Oil that collects on the cartridge floor of our mist collector, 1,187 above the ground, must run down into the tank while the fan is drawing. Air must not come up the same way. The floor can be at up to 4.7 kPa lower pressure than the tank.

Heights are from the ground, positions from the cabinet's centre.
- A hose of 32 bore comes down from the cartridge floor, 618 to the right and 300 forward. Its lower end is at 953.
- Directly below, the pipe passes a deck at 850.
- It enters the tank through the sump floor at 320, 230 to the right and 50 forward. The tank's bottom is at 66, and its side wall is 17 from the pipe's axis.
- The oil, 870 kg/m³, stands between 165 and 215.
- A 27 mm rinse pipe crosses the way at 715.

Flow is at most 20 l/h. Sixty a year.

The oil itself can be the valve, if the pipe always ends below its surface. I take the lower end to 120, which is 45 under the lowest level and 54 above the tank's bottom. At 4.7 kPa the oil climbs 4,700 / (870 x 9.81) = 0.55 m in the pipe, to 766 from the upper level. The cartridge floor lies over 400 higher, so no air gets through and the oil still drains.

The pipe is 33.7 x 3.2 in S235, bent, welded in and powder coated with the base. Its outside grips well in the 32 mm hose, and its top at 998 reaches 45 into it.

The two upright ends are 462 apart in plan. Between them the pipe falls at 15 degrees, from 600, so it empties into the tank when the fan stops, and it passes below the rinse pipe. Both bends have a 70 radius and lie in one plane, which keeps the bending simple.

The model, in CadQuery:

```python
"""Downpipe. The origin is on the ground under the hose's axis, and x points toward the tank entry."""

from math import cos, dist, radians, sin, tan
import cadquery as cq

WALL = 3
TANK_W = 500
TANK_L = 300
TANK_Y = -200
TANK_MIDDLE_Y = TANK_Y + TANK_L / 2
PIPE_D, PIPE_WALL, PIPE_R = 33.7, 3.2, 70
PIPE_HOLE = 34
DOWNPIPE, DOWNPIPE_KNEE_Z, DOWNPIPE_FALL = (618, -300), 600, 15  # the hose's place from the cabinet's centre; the fall is in degrees
DIP, DIP_Z = ((TANK_W - PIPE_HOLE) / 2 - WALL, TANK_MIDDLE_Y), 120  # it ends under the oil, which would take 8.3 kPa to climb from its upper level to the cartridge floor
DOWNPIPE_RUN = dist(DIP, DOWNPIPE)
HOSE_Z = 1063
HOSE_GAP = 130
bore = PIPE_D - 2 * PIPE_WALL

top = HOSE_Z - HOSE_GAP / 2
fall = radians(DOWNPIPE_FALL)
low_knee_z = DOWNPIPE_KNEE_Z - DOWNPIPE_RUN * tan(fall)
setback = PIPE_R * tan(radians(90 - DOWNPIPE_FALL) / 2)  # from a knee to the ends of its bend
dx, dz = setback * cos(fall), setback * sin(fall)

path = (
    cq.Workplane("XZ")
    .moveTo(0, top)
    .lineTo(0, DOWNPIPE_KNEE_Z + setback)
    .tangentArcPoint((dx, DOWNPIPE_KNEE_Z - dz), relative=False)
    .lineTo(DOWNPIPE_RUN - dx, low_knee_z + dz)
    .tangentArcPoint((DOWNPIPE_RUN, low_knee_z - setback), relative=False)
    .lineTo(DOWNPIPE_RUN, DIP_Z)
)

result = (
    cq.Workplane("XY", origin=(0, 0, top))
    .circle(PIPE_D / 2)
    .circle(bore / 2)
    .sweep(path)
)
```
